- What it does: tops a post and carries the rubber buffer on which a lowered tray rests.
- Below: a hexagon post, 10 mm across flats, with an M6 thread 15 mm deep in its top face, which is the datum.
- Above: a bought buffer, 10 mm high, with an M6 x 18 stud and a lock nut 3 mm high.
- The tray's frame comes to rest 36 mm above the datum. The buffer must be adjustable by 2 mm each way, then locked.
- Load: up to 150 N straight down.
- Dry indoor air; the part is in view.
- Fitted and adjusted with ordinary spanners.
- Quantity: 300 a year.

The height follows from the stack: 36 mm less a 10 mm buffer leaves 26. About 5 of that is the gap for the lock nut and the adjustment, so the head is 21 mm long.

It is made from 10 mm hexagon bar, so the flats for the spanner come with the stock and match the post. Free-cutting steel suits a part that is mostly thread. It is sawn, turned and zinc plated against rust.

The lower end is an M6 stud, 10 mm long, with a relief 4.6 mm across and 2 mm long at its root, so the hexagon's face seats flat on the post. The load goes through that face.

The top is tapped M6, 15 mm deep. At the middle setting 12.8 mm of the buffer's stud is engaged. It can go 2.2 mm deeper before the buffer meets the nut, and 10.8 mm still holds when it is 2 mm higher.

The top 3 mm of the head is turned down to 9.6 mm across, so that the nut can be locked with an ordinary spanner at every setting. Such a spanner is about 5 mm thick, but with the buffer 2 mm below the middle only 3.2 mm is left between it and the head, and a full hexagon, as wide as the nut, would stop the spanner. The turned end gives it 6.2 mm, and 18 mm of hexagon remains to hold the head by.

The model, in FreeCAD:

```python
"""Rest head."""

import math

import FreeCAD as App
import Part
from FreeCAD import Vector

PITCH = {3: 0.5, 4: 0.7, 5: 0.8, 6: 1.0, 8: 1.25}
CORE = {3: 2.5, 4: 3.3, 5: 4.2, 6: 5.0, 8: 6.8}
REST_AF = 10
REST_TAP = 15
HEAD_L, HEAD_STUD, HEAD_NECK, HEAD_RELIEF = 21, 10, 4.6, 2
HEAD_TOP_D, HEAD_TOP_L = 9.6, 3  # narrower than the lock nut, so that its spanner can reach down over the head


def tapped(size, depth):
    """A blind thread from z = 0 down, with the core hole beyond it."""
    deep = depth + 2 * PITCH[size]
    tip = 0.182 * CORE[size]
    thread = Part.makeCylinder(size / 2, depth, Vector(0, 0, -depth))
    core = Part.makeCylinder(CORE[size] / 2, deep - depth, Vector(0, 0, -deep))
    point = Part.makeCone(0, CORE[size] / 2, tip, Vector(0, 0, -deep - tip))
    return thread.multiFuse([core, point]).removeSplitter()


def ring(outer, inner, length):
    return Part.makeCylinder(outer / 2, length).cut(Part.makeCylinder(inner / 2, length))


def hexagon(across):
    radius = across / 2 / math.cos(math.radians(30))
    corners = [
        Vector(radius * math.cos(math.radians(60 * i)), radius * math.sin(math.radians(60 * i)), 0)
        for i in range(6)
    ]
    return Part.Face(Part.makePolygon(corners + corners[:1]))


p = hexagon(REST_AF).extrude(Vector(0, 0, HEAD_L))
stud = Part.makeCylinder(3, HEAD_STUD - 0.7, Vector(0, 0, 0.7 - HEAD_STUD))
stud_end = Part.makeCone(2.3, 3, 0.7, Vector(0, 0, -HEAD_STUD))
p = p.multiFuse([stud, stud_end]).removeSplitter()
p = p.cut(ring(7, HEAD_NECK, HEAD_RELIEF).translated(Vector(0, 0, -HEAD_RELIEF)))  # thread relief
p = p.cut(ring(REST_AF + 2, HEAD_TOP_D, HEAD_TOP_L).translated(Vector(0, 0, HEAD_L - HEAD_TOP_L)))  # room for the lock nut's spanner
p = p.cut(tapped(6, REST_TAP).translated(Vector(0, 0, HEAD_L)))

result = p.removeSplitter()
Part.show(result)
```
